Once a stator slot is wound, something has to close it, keep the wires in, and insulate them from the tooth tips. That is this part: 36 a motor, 90,000 a year.

Radii are from the motor's axis. The slot's mouth is 2.2 mm wide, from 35 to 36 mm; the rotor turns at 34.65 mm. Behind the mouth the slot is lined with film whose edges end at radius 36 mm. At 37.2 mm the lined width is 3.2 mm, and it opens by 5° a side. The wires fill everything beyond.

The stack is 100 mm long and the lining stands out 3 mm at each end. The part is pushed in endwise together with the coil. Surface distance from wire to iron must be at least 3 mm. The winding may reach 150 °C, where the inverter cuts off.

A flat strip would leave a path round its edges straight to the tooth tips. A U with its crown toward the mouth closes that path, because its legs lie on the inside of the lining. They reach to radius 40 mm, so the surface path from wire to iron is 4 mm.

The bend has an outside radius of 1.6 mm, which fits the lined width. Its crown enters the mouth by 0.4 mm and stays 0.95 mm from the rotor.

Aramid paper of 0.38 mm, folded to this U, is stiff enough to be pushed in over 106 mm, the same length as the lining. The strip is die cut, then folded over a form. It springs open a little, which presses its legs against the lining.

PET film usually ends at about 130 °C. The winding may reach 150 °C, so a cap of PET would fall short by 20 K. The aramid paper is of class H (180 °C), which leaves 30 K.

The lining is still PET, and falls short by the same 20 K. Its designer is asked to change it to aramid paper of class H too, 0.25 mm thick like the film, so that this cap fits inside it. Until that is done, the slot's insulation as a whole isn't good for 150 °C. The ageing test before release is run with cap and lining both of aramid paper.

The model, in OpenSCAD:

```openscad
// Slot wedge. A cap of aramid paper, class H, that closes the slot. From the wire to the iron it is 4 along the lap. Origin: on the motor's axis, at the middle of the stack; Z runs along the shaft, and the slot lies on +X.

$fn = 96;

SHEET_T = 0.5;
SHEETS = 200;
STACK_L = SHEET_T * SHEETS;
SLOTS = 36;
SLOT_END = 47;
SLOT_R = 2.7;
SLOT_FLARE = 180 / SLOTS;  // keeps the teeth parallel
LINER_T = 0.25;
LINER_OUT = 3;
// a U inside the liner: the centre of its bend, and the legs that lap the liner
WEDGE_T = 0.38;
WEDGE_AT = 37.2;
WEDGE_LEG = 3;

function polar(radius, degrees) = radius * [cos(degrees), sin(degrees)];

// Upper flank of the slot on +X, moved in by inset: its point at radius start.
function slot_flank(inset, start) =
    let (p = polar(SLOT_R - inset, 90 + SLOT_FLARE))
    [start, p.y - (SLOT_END + p.x - start) * tan(SLOT_FLARE)];

WEDGE_R = slot_flank(LINER_T, WEDGE_AT).y * cos(SLOT_FLARE);  // outside; its legs lie on the liner

// Upper leg of the wedge on +X, moved in by inset: its end.
function wedge_end(inset) =
    [WEDGE_AT, 0] + polar(WEDGE_R - inset, 90 + SLOT_FLARE) + polar(WEDGE_LEG, SLOT_FLARE);

// One face of the U, from the end of the upper leg round the bend to the end of the lower leg.
function wedge_line(inset) =
    let (end = wedge_end(inset), steps = $fn / 2, sweep = 180 - 2 * SLOT_FLARE)
    concat(
        [end],
        [for (i = [0:steps])
            [WEDGE_AT, 0] + polar(WEDGE_R - inset, 90 + SLOT_FLARE + sweep * i / steps)],
        [[end.x, -end.y]]
    );

function reversed(points) = [for (i = [len(points) - 1:-1:0]) points[i]];

module wedge() {
    linear_extrude(height = STACK_L + 2 * LINER_OUT, center = true)
        polygon(concat(wedge_line(0), reversed(wedge_line(WEDGE_T))));
}

wedge();
```
